One servo closes both jaws of a small gripper. This gear with its crank takes the servo's torque, moves one finger and passes the rest to a mating gear.

Interfaces, from the gear's centre:
1. Below: a nylon horn, 21 mm across, held by three 2.2 mm tapping screws from underneath at 7.5 mm radius, which enter up to 5.3 mm above the underside. The horn's central screw, head 5.6 mm, is driven from above.
2. Finger pivot at 48 mm: a 5 mm brass bush that leaves 6.3 mm of height.
3. Mate at 41 mm: hub radius 16, tip radius 24, teeth 7.4 mm wide at 45, 90, 135 and 180 degrees from its own crank. The two cranks mirror each other.
4. The line of centres lies 89 to 158 degrees from the crank over the travel.

Stall torque is 0.9 N m. Dry use, in children's reach. Ten a year.

Since the cranks mirror each other, my teeth must stand halfway between the mate's: at 67.5, 112.5 and 157.5 degrees. Three cover the travel, and the rest of the hub stays plain.

Plywood has no weak grain direction for a tooth to break along. Each tooth is 8 mm wide with rounded flanks and tips, and reaches 24.5 mm radius. At stall it takes 0.9 / 0.0205 = 44 N, which gives about 6 MPa at the root. The roots between teeth have a 3 mm radius.

At 6 mm thick the crank keeps 0.3 mm of end play on its bush. Birch sheet runs from 6.1 to 6.9 mm and could bind there, so it is faced to 6 mm before routing. The crank is 10 mm wide, with a reamed 5.05 mm hole.

The horn is centred by a seat 21.3 mm wide and 0.8 mm deep, and its screws cut their own thread in 1.6 mm pilots. An 8 mm hole gives access to the central screw. Routed underside up, seat, holes and teeth share one zero. Outline edges are rounded to 1 mm.

CAD program (FreeCAD, mm):

```python
"""Drive gear."""

from math import acos, asin, cos, degrees, radians, sin

import FreeCAD as App
import Part
from FreeCAD import Vector

PLY = 6
EDGE_R = 1  # every outline is rounded on both faces
INSIDE_R = 2  # inside corners leave room for a 3 mm router cutter
LEAD_IN = 0.3
HORN_D = 21
HORN_SCREWS, HORN_PILOT = (7.5, 3), 1.6  # radius, count
HORN_SEAT_D = HORN_D + 0.3
HORN_SEAT = 0.8
HORN_ACCESS = 8
HORN_TURN = 45
CRANK_L, BAR_W, BAR_R = 48, 10, 4
PIVOT_HOLE = 5.05
TEETH, HUB_R, TOOTH_TIP_R, ROOT_R = 8, 16, 2, 3
DRIVE_TOOTH = (8, 19.5, 8, 24.5)  # width, shoulder, radius of the flank, tip
TOOTH_STEP = 360 / TEETH
DRIVE_TEETH = [(k + 1.5) * TOOTH_STEP for k in range(3)]


def arc(x, y, radius, start, end):
    """An arc around (x, y), counterclockwise between two angles."""
    return Part.makeCircle(radius, Vector(x, y, 0), Vector(0, 0, 1), start, end)


def root_angle(side, root_r):
    """The angle from an arm's axis to where its root fillet meets the hub."""
    return degrees(asin((side + root_r) / (HUB_R + root_r)))


def arm(angle, side, root_r, shoulder, tip, tip_y, curves):
    """The edges of an arm of the hub; the curves join its tip to its shoulder."""
    a = root_angle(side, root_r)
    root_x = (HUB_R + root_r) * cos(radians(a))
    half = curves + [
        Part.makeLine(Vector(shoulder, side, 0), Vector(root_x, side, 0)),
        arc(root_x, side + root_r, root_r, 180 + a, 270),
    ]
    edges = half + [e.mirror(Vector(0, 0, 0), Vector(0, 1, 0)) for e in half]
    edges.append(Part.makeLine(Vector(tip, -tip_y, 0), Vector(tip, tip_y, 0)))
    return [e.rotated(Vector(0, 0, 0), Vector(0, 0, 1), angle) for e in edges]


def routed(outline):
    """A plywood blank of that outline, its edges rounded."""
    blank = outline.extrude(Vector(0, 0, PLY))
    rims = [e for e in blank.Edges if abs(e.CenterOfMass.z - PLY / 2) > PLY / 2 - 0.01]
    return blank.makeFillet(EDGE_R, rims)


def mouths(part, d, *levels):
    """The rims of the holes of that diameter, in the faces at those heights."""
    return [
        e
        for e in part.Edges
        if isinstance(e.Curve, Part.Circle)
        and len(e.Vertexes) == 1
        and abs(e.Curve.Radius - d / 2) < 0.01
        and round(e.Curve.Center.z, 2) in levels
    ]


def horn_holes(screws, turn=0):
    """Where a horn's screws lie."""
    radius, count = screws
    return [(radius * cos(a), radius * sin(a)) for k in range(count) for a in [radians(turn + k * 360 / count)]]


def gear_outline(angles, width, shoulder, flank_r, tip):
    """A hub with its crank along +x and a tooth at each of the angles."""
    # crank
    side = BAR_W / 2
    end = CRANK_L + BAR_W / 2
    crank_root = root_angle(side, INSIDE_R)
    bar_corner = arc(end - BAR_R, side - BAR_R, BAR_R, 0, 90)
    edges = arm(0, side, INSIDE_R, end - BAR_R, end, side - BAR_R, [bar_corner])

    # teeth
    side = width / 2
    tooth_root = root_angle(side, ROOT_R)
    turn = acos((tip - TOOTH_TIP_R - shoulder) / (flank_r - TOOTH_TIP_R))
    tip_y = side - flank_r + (flank_r - TOOTH_TIP_R) * sin(turn)
    flank = [
        arc(tip - TOOTH_TIP_R, tip_y, TOOTH_TIP_R, 0, degrees(turn)),
        arc(shoulder, side - flank_r, flank_r, degrees(turn), 90),
    ]
    for angle in angles:
        edges += arm(angle, side, ROOT_R, shoulder, tip, tip_y, flank)

    # hub, between the arms
    starts = [crank_root] + [angle + tooth_root for angle in angles]
    ends = [angle - tooth_root for angle in angles] + [360 - crank_root]
    edges += [arc(0, 0, HUB_R, a, b) for a, b in zip(starts, ends)]
    return Part.Face(Part.Wire(Part.sortEdges(edges)[0]))


blank = routed(gear_outline(DRIVE_TEETH, *DRIVE_TOOTH))
holes = [
    Part.makeCylinder(HORN_SEAT_D / 2, HORN_SEAT),  # centres the horn
    Part.makeCylinder(HORN_ACCESS / 2, PLY),
    Part.makeCylinder(PIVOT_HOLE / 2, PLY, Vector(CRANK_L, 0, 0)),
]
for x, y in horn_holes(HORN_SCREWS, HORN_TURN):
    holes.append(Part.makeCylinder(HORN_PILOT / 2, PLY, Vector(x, y, 0)))
gear = blank
for hole in holes:
    gear = gear.cut(hole)
gear = gear.makeChamfer(LEAD_IN, mouths(gear, PIVOT_HOLE, 0, PLY) + mouths(gear, HORN_SEAT_D, 0))

result = gear
Part.show(result)
```
